This ring locks a coupler to a charger's inlet. Depths are from the coupler's face, angles from one inlet catch; all in opposite pairs.

- Inlet: 26 mm shroud; catches 10° wide, 30 across, lying from 20.5 to 24 when home. Pushing on must turn the ring aside.
- Coupler body: shoulder 29.8 across from 24 to 26, with notches from 70° to 110° outside 26.4 and flats 25.9 apart at 0° for fitting from behind; behind it a track 23.8 across.
- Springs: in the track from 50° to 150°, on ribs that end at 185°, pressing back toward 0° with 0.1 N m in all, and 0.2 at 25°.
- A sleeve, 30.2 across, closes the track at 29.6. A fixed shell starts at 35.

The ring carries a 200 N pull from catches to shoulder. A gloved hand turns it free, in rain. 20,000 a year.

Flame-retardant PA6 slides well and takes knocks; it is injection moulded in blue, so the user sees what to turn.

Two lugs, about 18° wide at the rear, reach in to 13.2 radius, just clear of the shroud. Their 30° ramps let the catches push the ring aside, and their rear faces at 20 close behind them. At 100 N each, with about 19 mm² at the root, the shear is 5.3 MPa.

The lugs' points are narrow so that a square-ended catch, which reaches to 5°, meets the ramp. With a point 1 mm wider, the blunt front would begin at 3.3° at its inner edge; they would butt by up to 0.4 mm and the ring wouldn't turn. With LUG_POINT at 0 it begins at 7.6° and clears the catch by 0.6. That covers the ring's sideways play of 0.2 and the coupler's 0.35 in the shroud.

Blocks from 15° to 50° stand behind the shoulder. They pass the pull on and push the springs. Tabs 15° wide in the 40° notches stop the turn at 0° and 25°.

The ring is 34.6 across with a 2 wall and ends at 33.8, clear of the shell. Two wings, 44.4 across, bring 0.2 N m down to 4.5 N on each. Raised arrows show push and turn. Shallow reliefs behind the lugs let the rear core form their catches.

CAD program (build123d, mm):

```python
"""Lock ring."""

import math
from build123d import *

DRAFT = 0.6
FAR = 400
SPIGOT_LENGTH = 24
SHOULDER_T = 2
POCKET = 3.6
TRACK_R = 11.9
RING_R, RING_BORE, RING_FRONT, RING_BACK = 17.3, 15.3, 10.8, 33.8
WING_R, WING_T, WING_TIP = 22.2, 2.6, (15, 29.5)
LUG_R, LUG_ANGLE, LUG_FRONT, LUG_BACK, LUG_POINT, LUG_RAMP, RING_TURN = 13.2, 20, 12.5, 20, 0, 30, 25
DRIVER_FROM = 15
SPRING_FROM = 50
STOP_FROM = 70
STOP_TO = 110
RING_PLAY = 0.2
POCKET_FRONT = SPIGOT_LENGTH + SHOULDER_T
POCKET_BACK = POCKET_FRONT + POCKET


def slope(length, angle=DRAFT):
    return length * math.tan(math.radians(angle))


def turned(profile, angle=360):
    """A body of revolution about z from (radius, z) corners."""
    return Solid.revolve(Face(Wire.make_polygon([(r, 0, z) for r, z in profile])), angle, Axis.Z)


def sectors(r0, r1, front, back, start, end):
    """Two opposite ring sectors, from z = -front to -back."""
    one = turned([(r0, -front), (r1, -front), (r1, -back), (r0, -back)], end - start)
    return [Rot(Z=start + half) * one for half in (0, 180)]


def box(x=(-FAR, FAR), y=(-FAR, FAR), z=(-FAR, FAR)):
    return Solid.make_box(x[1] - x[0], y[1] - y[0], z[1] - z[0], Plane((x[0], y[0], z[0])))


def arrow(length, shaft, head, tip):
    """An arrow from the origin along y."""
    half = [(shaft / 2, 0), (shaft / 2, length - tip), (head / 2, length - tip)]
    return Face(Wire.make_polygon([*half, (0, length), *((-x, y) for x, y in half[::-1])]))


front, back, bore = -RING_FRONT, -RING_BACK, RING_BORE
with BuildPart() as ring:
    add(turned([(bore + 0.15, front), (RING_R, front), (RING_R, back), (bore + 0.1, back), (bore, -POCKET_FRONT)]))
    fillet(ring.faces().sort_by(Axis.Z)[-1].edges(), 0.7)
    with BuildSketch(Plane.XZ) as wing:
        Polygon((RING_R - 1, front - 0.9), (RING_R - 1, back + 1), (WING_R, -WING_TIP[1]), (WING_R, -WING_TIP[0]), align=None)
        fillet(wing.vertices().group_by(Axis.X)[-1], 1.2)
        mirror(about=Plane.YZ)
    extrude(amount=WING_T / 2, both=True)
    # Bayonet lugs: wedges that the inlet's catches turn aside. Behind each is a relief for the core that forms its catch
    # With LUG_POINT at 0 the slanted front still leaves a point about 0.5 wide, clear of a square-ended catch
    relief = turned([(LUG_R, -LUG_BACK), (bore + 0.12, -LUG_BACK), (bore + 0.3, back), (LUG_R, back)], LUG_ANGLE)
    lug = turned([(LUG_R, -LUG_BACK), (LUG_R, -LUG_FRONT - 1), (bore + 0.5, -LUG_FRONT), (bore + 0.5, -LUG_BACK)], LUG_ANGLE)
    lug -= Rot(Z=LUG_ANGLE / 2) * Pos(0, slope(LUG_R, LUG_ANGLE / 2) - LUG_POINT, -LUG_FRONT) * Rot(X=-LUG_RAMP) * box(y=(-FAR, 0))
    for half in (0, 180):
        add(Rot(Z=half - LUG_ANGLE / 2) * lug)
        add(Rot(Z=half - LUG_ANGLE / 2) * relief, mode=Mode.SUBTRACT)
    # Blocks behind the body's shoulder take the pull and drive the springs; tabs in its notches meet the stops
    add(sectors(TRACK_R + RING_PLAY, bore + 0.5, POCKET_FRONT + RING_PLAY, POCKET_BACK - RING_PLAY, DRIVER_FROM, SPRING_FROM))
    add(sectors(LUG_R + RING_PLAY, bore + 0.5, SPIGOT_LENGTH + RING_PLAY, POCKET_FRONT + RING_PLAY, STOP_FROM, STOP_TO - RING_TURN))
    # Raised arrows: push, and turn to release
    with BuildPart(mode=Mode.PRIVATE) as marks:
        with BuildSketch(Plane.XZ):
            add([Pos(0, -22) * arrow(7.5, 1.6, 4.2, 3.5), Pos(4.5, -26) * Rot(Z=90) * arrow(9.5, 1.6, 4.2, 3.5)])
            with Locations((0, -20.5)):
                Rectangle(13, 1.4)
            with Locations((3.7, -28.5)):
                Rectangle(1.6, 5)
        extrude(amount=-RING_R - 1)
        add(turned([(RING_R - 0.5, front), (RING_R + 0.35, front), (RING_R + 0.35, back), (RING_R - 0.5, back)]), mode=Mode.INTERSECT)
    add(marks.part)

result = ring.part
```
